Two of a printer's corner posts carry both a door and an emergency stop. Each needs a facing between the post and these fittings. Heights are from the floor, distances across from the post's outer corner.
- Post: 60 wide, with slots that take M5 screws 15 and 45 across.
- Steel corner plates, 3 mm thick, cover the post below 258 and above 1576.
- Door: its outer face stands 3 mm proud of the post. Three hinges lie half on the door and half on this facing, with M5 screws 45 across at heights 284, 314, 901, 931, 1518 and 1548.
- Stop box: 60 x 60, centred at 1005. M5 screws at 1023, 15 and 45 across. Its cable comes out of the post in an 8 mm sleeve at 990, 15 across.
- The stop may be struck hard by hand.
- Visible from outside, black.
- 80 a year.

The hinges set the thickness. Both leaves must lie in one plane, so the cover is 3.04 mm sheet, level with the door's face and the corner plates. Since it lies flat on the post, a blow on the stop button goes straight through it and 5052 aluminium is strong enough. It is cut by laser and powder-coated black.

It measures 60 x 1316 mm, which leaves a 1 mm gap to the corner plate at each end, and its corners are rounded to 2 mm. It has no screws of its own: the six hinge screws and the two of the stop box pass through 5.5 mm holes and clamp it. One 8 mm hole at 990 mm lets the cable's sleeve through.

The part in FreeCAD (millimetres):

```python
"""Stop post cover."""

import FreeCAD as App
import Part
from FreeCAD import Vector

SKIN = 3.04
CLEAR = {3: 3.4, 4: 4.5, 5: 5.5, 6: 6.6, 8: 9}

BASE_Z, TOP_Z = 90, 1744  # underside of the base, top of the upper beams
GRID = 30
POST = 2 * GRID
OUTER_SLOT, INNER_SLOT = GRID / 2, POST - GRID / 2  # from a profile's outer face
GUSSET_LEG = 168
SEAM = 1
DOOR_Z = 916
HINGE_LEVELS = (-617, 0, 617)
HINGE_SCREWS = [DOOR_Z + level + v for level in HINGE_LEVELS for v in (-GRID / 2, GRID / 2)]
STOP_Z = 1005
STOP_SCREW_Z, STOP_LEAD_Z, STOP_LEAD_HOLE = STOP_Z + 18, STOP_Z - 15, 8  # its lead goes through the post


def bores(d, points):
    return [Part.makeCylinder(d / 2, SKIN + 2, Vector(u, v, -1)) for u, v in points]


bottom, top = BASE_Z + GUSSET_LEG + SEAM, TOP_Z - GUSSET_LEG - SEAM
sheet = Part.makeBox(POST, top - bottom, SKIN, Vector(0, bottom, 0))
corners = [e for e in sheet.Edges if e.BoundBox.ZLength > SKIN / 2]
sheet = sheet.makeFillet(2, corners)

hinges = [(INNER_SLOT, z) for z in HINGE_SCREWS]
stop_holes = [(u, STOP_SCREW_Z) for u in (OUTER_SLOT, INNER_SLOT)]
holes = bores(CLEAR[5], hinges + stop_holes) + bores(STOP_LEAD_HOLE, [(OUTER_SLOT, STOP_LEAD_Z)])

result = sheet.cut(Part.makeCompound(holes))
Part.show(result)
```
